A stack of magnet rings, 30 mm outside and 24 mm inside, sits in the top of an aluminium 7075 pump rotor. Design the piece that keeps the stack from coming out.

From the top of the stack, taken as zero, the rotor's recess continues upward at 29.89 mm diameter, bored to H5, in a hub 43 mm across. Sixteen blades stand on the hub from 6.5 mm below zero to 4 mm above it, and at full speed each pulls outward with about 3.2 kN. Holes for balance screws break into it from 4.5 mm up. A fixed post 23 mm across stands in the middle; leave at least 0.5 mm all round.

The rotor runs at 54,000 rpm, reaches 120 °C and works in vacuum. It must not be warmed above 120 °C during assembly. The worst pull is at rest, when the rotor is lifted during a bearing change: about 170 N upward on the stack. One per pump, 3,000 a year.

A plain ring held by shrinkage needs no thread or screw that could loosen or upset the balance. I turn it from 7075-T6, the rotor's own alloy, so heat widens ring and recess together and doesn't change the fit.

The outside is 29.98 mm, 0.09 mm over the recess. In liquid nitrogen the ring shrinks by about 0.12 mm and the recess at 120 °C opens by 0.07 mm, so it drops in with roughly 0.1 mm of play. Once both are at room temperature, about 28 MPa over 226 mm² at a friction of 0.1 holds some 640 N, against the 170 N pull. At 54,000 rpm the blades open the recess by up to 0.06 mm, and the spin of hub and ring takes another 0.01 mm. About 0.02 mm of the 0.09 mm is then left, so the ring stays tight, and the 170 N comes only at rest.

It is 3 mm high, which stays 1.5 mm below the balance holes. The bore is 24.1 mm, as the shrink fit closes it by about 0.05 mm. That leaves 0.52 mm round the post. A 24 mm bore would match the magnets but leave only 0.47 mm, 0.03 mm short of the 0.5 mm required. The wider bore costs only about 1% of the grip. All edges have a 0.3 mm chamfer to guide it in.

The part in build123d (millimetres):

```python
"""Magnet keeper."""

from build123d import *

EASE = 0.3
MAGNET_SHRINK = 0.11
KEEPER_SHRINK = 0.09
OUTER_MAGNET = (12, 15)
KEEPER_H = 3
CUT = Mode.SUBTRACT
RECESS_R = OUTER_MAGNET[1] - MAGNET_SHRINK / 2


def make_ring(r0, r1, h):
    with BuildPart() as part:
        with BuildSketch():
            Circle(r1)
            Circle(r0, mode=CUT)
        extrude(amount=h)
    return part.part


def make_eased_ring(r0, r1, h):
    with BuildPart() as part:
        add(make_ring(r0, r1, h))
        chamfer(part.edges().filter_by(GeomType.CIRCLE), EASE)
    return part.part


KEEPER = (OUTER_MAGNET[0] + 0.05, RECESS_R + KEEPER_SHRINK / 2, KEEPER_H)  # the shrink fit closes the bore by 0.05 on the diameter

result = make_eased_ring(*KEEPER)
```
